- Keeps two taper roller bearings the right distance apart in the end of a robot's link.
- Both bearings are 40 x 68 x 19, on a 39.98 mm pin. Their outer rings rest on shoulders 5 mm apart in the link, and the hole between is 60 mm across.
- The inner rings' facing ends are about 47 mm across. A screw clamps them together on this piece with up to 55 kN.
- A shorter piece tightens the bearings. Wanted: 0 to 0.05 mm of end play, though the gap varies a little from link to link.
- Greased for life; it turns with the pin.
- Two per robot, 400 a year.

The length decides how the joint runs, and no fixed length suits every link. The nominal 5 mm ring is therefore turned slightly long and its faces ground to the gap measured between its own two bearings. C45 grinds cleanly and needs no hardening here, as nothing slides on it.

The bore is 40.04 mm, so the ring slips over the pin. At 46 mm outside it stays just within the inner rings' faces and clears the 60 mm hole by 7 mm all round, which leaves room for grease. With its edges chamfered 0.3 mm, the full clamp load presses on about 320 mm² of shared face: 55,000 / 320 = 172 MPa, inside what C45 bears, so the ground length stays put.

Neither size has much room to grow. The bearings' cages turn just outside the inner rings' faces and can stand out past them, so bearing tables allow at most 46 mm here, and a 48 mm ring, 2 mm too wide, may rub. Chamfers of 0.8 mm would leave only about 186 mm² of face, and 55,000 / 186 = 296 MPa, close to where C45 yields.

The model, in OpenSCAD:

```openscad
// Link spacer.

$fn = 180;

FIT = 0.04;  // added to the bearings' 40 mm bore, so that the ring slips over the pin
LEAD = 0.3;  // chamfer on the ring's edges; small, so that its faces bear the clamp load
TAPER_40 = [40, 68, 19];
LINK_SHOULDER = 2.5;

// Bearing tables allow at most 46 outside, as the cages turn close by
outside = 46;
bore = TAPER_40[0] + FIT;

// A half section of a ring about z = 0, with a chamfer on each corner
module section(d, bore, shoulder) {
    wall = (d - bore) / 2;
    translate([(d + bore) / 4, 0])
        hull() {
            square([wall, 2 * (shoulder - LEAD)], center = true);
            square([wall - 2 * LEAD, 2 * shoulder], center = true);
        }
}

rotate_extrude()
    section(outside, bore, LINK_SHOULDER);
```
